A satellite antenna in a drone's lid needs a sheet of metal under it to receive well. Design that sheet. The datum is its centre, with y to the rear.

- The antenna weighs 16 g. Its base is 27 mm square, and conductive adhesive joins it to the sheet electrically.
- Under the base hangs an amplifier can, 20 mm square and 2.2 mm deep, which must pass through.
- The antenna maker asks for a plane at least 60 mm square.
- The lid has four M2.5 threaded bosses at x ±26, y ±26.
- The lid's slanting front walls are 63 mm apart at y −30.
- A hand pressing the lid with 50 N may bring its roof down onto the antenna.
- Damp air; every gram counts.
- 400 are needed a year.

The plane must be 60 mm square for the antenna, and the lid's front walls allow little more, so 60 × 60 it is, with 3 mm corner radii.

Reception needs a conducting surface, not thickness. I use 0.5 mm 5052 aluminium, which stands damp air and comes to about 4 g. It stays bare, because anodising would insulate the adhesive joint.

A 20.6 mm window passes the can with 0.3 mm a side and leaves 3.2 mm of the antenna's base all round to stick down. Four 2.8 mm holes take the screws. The outline is flat, so laser cutting and deburring finish it without a tool.

If the lid is pressed hard, this thin sheet will bend between its screws. How much of the 50 N reaches it has to be found by test.

CAD program (FreeCAD, mm):

```python
"""Ground plane. Bare aluminium, with a window for the antenna's amplifier."""

import FreeCAD as App
import Part
from FreeCAD import Vector

PLAY = 0.3
CORNERS = [(-1, 1), (1, 1), (1, -1), (-1, -1)]
CLEAR_D = 2.8
BOARD_R = 3
PLANE_W = 60
PLANE_T = 0.5
PLANE_PITCH = 52
PLANE_SCREWS = [(x * PLANE_PITCH / 2, y * PLANE_PITCH / 2) for x, y in CORNERS]
CAN_W = 20


def rounded_plate(width, radius):
    """Square plate, centred on the origin, with rounded upright edges."""
    box = Part.makeBox(width, width, PLANE_T, Vector(-width / 2, -width / 2, 0))
    upright = [e for e in box.Edges if e.BoundBox.ZLength > PLANE_T / 2]
    return box.makeFillet(radius, upright)


plane = rounded_plate(PLANE_W, BOARD_R)
window = rounded_plate(CAN_W + 2 * PLAY, 1)
screws = [Part.makeCylinder(CLEAR_D / 2, PLANE_T, Vector(x, y, 0)) for x, y in PLANE_SCREWS]

result = plane.cut([window] + screws)
Part.show(result)
```
